Between a narrow tractor's engine and its gear case, 358 mm apart along the crankshaft's axis, a housing must enclose the clutch unit and serve as part of the backbone, passing 20 kN m of bending over bumps and 325 N m of engine torque. Measured from the gear case's face and the crankshaft's axis, that case has six M16 holes on a 224 mm circle, two of them level with the axis, and two 10 mm dowels, one 104 mm to the driver's right and 60 mm up, the other opposite; the engine has twelve M10 holes on 381 mm, the first 15° above level, in a face 410 mm across. The clutch unit is 180 mm wide, seats 20 mm from the datum with four M8 screws on 144 mm, 45° off level, has a 70 mm hub that passes through, and needs a 24 mm opening on top at 160 mm; we build 100 a year.

The housing is a cone between a small bolt circle and a large one, closed at the small end by a floor for the clutch unit. I cast it in ductile iron round a sand core, which gives cone, floor and flange in one piece.

The wall is about 12 mm. At the small end, 299 mm outside and 274 inside, the section modulus is 770,000 mm³, so 20 kN m gives 26 N/mm². Grey iron carries that easily in the wall, and it damps noise, but the floor and the engine flange would be too weak in it. The wall pulls on the floor with up to 310 N/mm, 31 mm outside the M16 bolts, and bends its 20 mm with about 145 N/mm². At the engine it pulls with up to 230 N/mm, 25 mm inside the M10 bolts, and bends the flange's 14 mm with about 175 N/mm². That leaves too little margin in grey iron of 250 N/mm² under repeated bumps, so the housing is cast in ductile iron EN-GJS-500-7, which yields at 320 N/mm², 1.8 times the higher stress. It damps noise less, which I accept.

The floor is 20 mm thick with a 100 mm opening for the hub. The six M16 bolts go in from inside, so each has a boss with a machined seat. The engine flange is 14 mm thick, and its back is faced in one turn so that all twelve bolt heads sit square. Both end faces carry 3 mm of stock and are machined parallel, because they keep the shafts parallel.

A floor left as cast would tilt the clutch unit. So it is cast 3 mm thicker under the unit and faced to 20 mm over a 190 mm circle, parallel to the end faces.

The engine's M10 bolts have 11 mm holes, which alone would let the crankshaft sit 0.5 mm off the clutch unit's shaft. So two 10 mm dowels, 28 mm long, centre the engine; they stand on the 381 mm circle, level with the axis and midway between bolts. Their holes are reamed through the flange and 16 mm into the engine together. For this the housing is bolted to the engine alone, and shifted until a dial gauge on the crankshaft runs true in a ring pinned to the housing's own two holes for the gear case's dowels. I ask the engine's designer for solid metal at both places.

The model, in CadQuery:

```python
"""Clutch housing, cast in ductile iron EN-GJS-500-7.

The origin lies on the crankshaft's axis in the gear case's face; Z runs forward to the engine, Y is up and X points to the driver's left.
CRANK_Z, AXLE_Z, GEARBOX_FRONT and ENGINE_Y are measured on the whole tractor, from the ground under its rear axle.
"""

import cadquery as cq

STOCK = 3  # on cast faces that are machined
SEAT_STOCK = 1.5  # cut off a casting's skin under bolt heads and plugs
CLEAR = {3: 3.4, 4: 4.5, 5: 5.5, 6: 6.6, 8: 9, 10: 11, 12: 13.5, 16: 17.5, 20: 22}
REAR_TYRE = (1080, 280, 614, 20)
AXLE_Z = REAR_TYRE[0] / 2
GEAR_MODULE = 4
SPEEDS = [(23, 57), (27, 53), (31, 49), (35, 45), (39, 41), (45, 35)]  # teeth of the gear pairs; the first pair sets the crankshaft's height above the rear axle
CRANK_Z = AXLE_Z + GEAR_MODULE * sum(SPEEDS[0]) / 2
GEARBOX_FRONT = -812
BELL_FLANGE, BELL_SEAT_D, BELL_FLOOR, BELL_BOSS = 14, 358, 20, 20.5
SHUTTLE_BOLTS, SHUTTLE_PORT = (144, 4, 45), 160
BELL_BOLTS = (224, 6)
SAE_BOLTS = (381, 12, 15)  # SAE J617 no. 4 flywheel housing
ENGINE_DOWELS = (SAE_BOLTS[0], 2)  # level with the axis, midway between bolts
BELL_DOWELS = [(-104, CRANK_Z + 60), (104, CRANK_Z - 60)]
ENGINE_Y = -1170  # flywheel housing's face


def pitch_circle(level, d, count, start=0):
    return cq.Workplane("XY", origin=(0, 0, level)).polarArray(d / 2, start, 360, count)


BELL_L = GEARBOX_FRONT - ENGINE_Y
FLANGE_BACK = BELL_L - BELL_FLANGE

blank = (
    cq.Workplane("XZ")
    .polyline([
        (0, -STOCK),
        (296 / 2, -STOCK),
        (344 / 2, FLANGE_BACK - SEAT_STOCK),
        (408 / 2, FLANGE_BACK - SEAT_STOCK),
        (409 / 2, BELL_L + STOCK),
        (0, BELL_L + STOCK),
    ])
    .close()
    .revolve(360, (0, 0), (0, 1))
    .edges(cq.selectors.RadiusNthSelector(1))
    .fillet(6)
)

core = (
    cq.Workplane("XZ")
    .polyline([
        (0, -STOCK),
        (100 / 2, -STOCK),
        (100 / 2, BELL_FLOOR),
        (274 / 2, BELL_FLOOR),
        (322 / 2, BELL_L + STOCK),
        (0, BELL_L + STOCK),
    ])
    .close()
    .revolve(360, (0, 0), (0, 1))
    .edges(cq.selectors.RadiusNthSelector(1))
    .fillet(8)
)

bosses = pitch_circle(BELL_FLOOR, *BELL_BOLTS).circle(30 / 2).extrude(BELL_BOSS - BELL_FLOOR, taper=10)

# Faces the back of the round cast flange, from its rim in to a diameter.
bolt_seat = (
    cq.Workplane("XY", origin=(0, 0, FLANGE_BACK - STOCK))
    .circle(BELL_SEAT_D)
    .circle(BELL_SEAT_D / 2)
    .extrude(STOCK)
)

bell = (
    blank.cut(core)
    .intersect(cq.Workplane("XY").box(500, 500, BELL_L, centered=(True, True, False)))
    .cut(bolt_seat)
    .union(bosses)
    .cut(pitch_circle(0, *BELL_BOLTS).circle(CLEAR[16] / 2).extrude(BELL_BOSS))
    .cut(cq.Workplane("XY").pushPoints([(x, z - CRANK_Z) for x, z in BELL_DOWELS]).circle(10.05 / 2).extrude(BELL_FLOOR))
    .cut(pitch_circle(0, *SHUTTLE_BOLTS).circle(8 / 2).extrude(BELL_FLOOR))
    .cut(pitch_circle(FLANGE_BACK, *SAE_BOLTS).circle(CLEAR[10] / 2).extrude(BELL_FLANGE))
    .cut(pitch_circle(FLANGE_BACK, *ENGINE_DOWELS).circle(10 / 2).extrude(BELL_FLANGE))  # reamed together with the engine
    .cut(cq.Workplane("XZ", origin=(0, 200, SHUTTLE_PORT)).circle(24 / 2).extrude(80))
)

result = bell
```
